Design the piece that holds a levelling foot's M12 stud under the base plate of a laboratory shaker. There are four per machine, so 1,200 a year.

Heights are above the floor, with the machine level. The base plate is 8 mm steel with its underside at 72 mm and a 14 mm clearance hole for the stud. A skirt surrounds it, its lower edge at 35 mm and its inner face 35 mm from the stud's axis. An M12 locknut, 10.8 mm high, tightens upwards against your part and must be reached by a level spanner from outside the skirt. The nut on top of the foot reaches 20 mm.

To roll the machine away, staff screw the feet up until the castors, which hang 5 mm off the floor, take over.

Each foot carries up to 1,100 N: a quarter of 254 kg, about 620 N, plus an estimated 480 N of rocking. The shaking also pushes it sideways at the floor with about 150 N.

The locknut decides the length. Against the base plate it would sit 26 mm up behind the skirt, out of a spanner's reach. A boss 33 mm long brings it down to between 28 and 39 mm, so that 7 mm shows below the skirt.

Much longer would be wrong too. The foot can now rise 8 mm before its own nut meets the locknut, and the castors need 5 mm of that.

The boss also steadies the stud. The 150 N at the floor bends it over 39 mm instead of 72 mm: 5.9 N m, not 10.8 N m.

It is turned from 32 mm S235 bar, tapped M12 right through, and welded under the base. The 10 mm wall gives the weld a broad ring to hold, and the outside stays 19 mm clear of the skirt.

CAD program (build123d, mm):

```python
"""Foot boss. z = 0 is the end welded under the base plate, 72 above the floor; z runs down, to the locknut's face at 33."""

from build123d import *

CUT = Mode.SUBTRACT
ON_FLOOR = (Align.CENTER, Align.CENTER, Align.MIN)
UP = (0, 0, 1)
FOOT_BOSS_D, FOOT_BOSS_H = 32, 33  # they bring the locknuts 7 under the skirt's edge, where a level spanner reaches


def at(point, axis=UP, x_dir=None):
    """A place whose z points along axis."""
    return Plane(origin=point, x_dir=x_dir, z_dir=axis).location


def boss(d, start, length, axis=UP, mode=Mode.ADD):
    with Locations(at(start, axis)):
        Cylinder(d / 2, length, align=ON_FLOOR, mode=mode)


outer = FOOT_BOSS_D
inner = 12
height = FOOT_BOSS_H

with BuildPart() as p:
    boss(outer, (0, 0, 0), height)
    if inner:
        boss(inner, (0, 0, 0), height, mode=CUT)

result = p.part
```
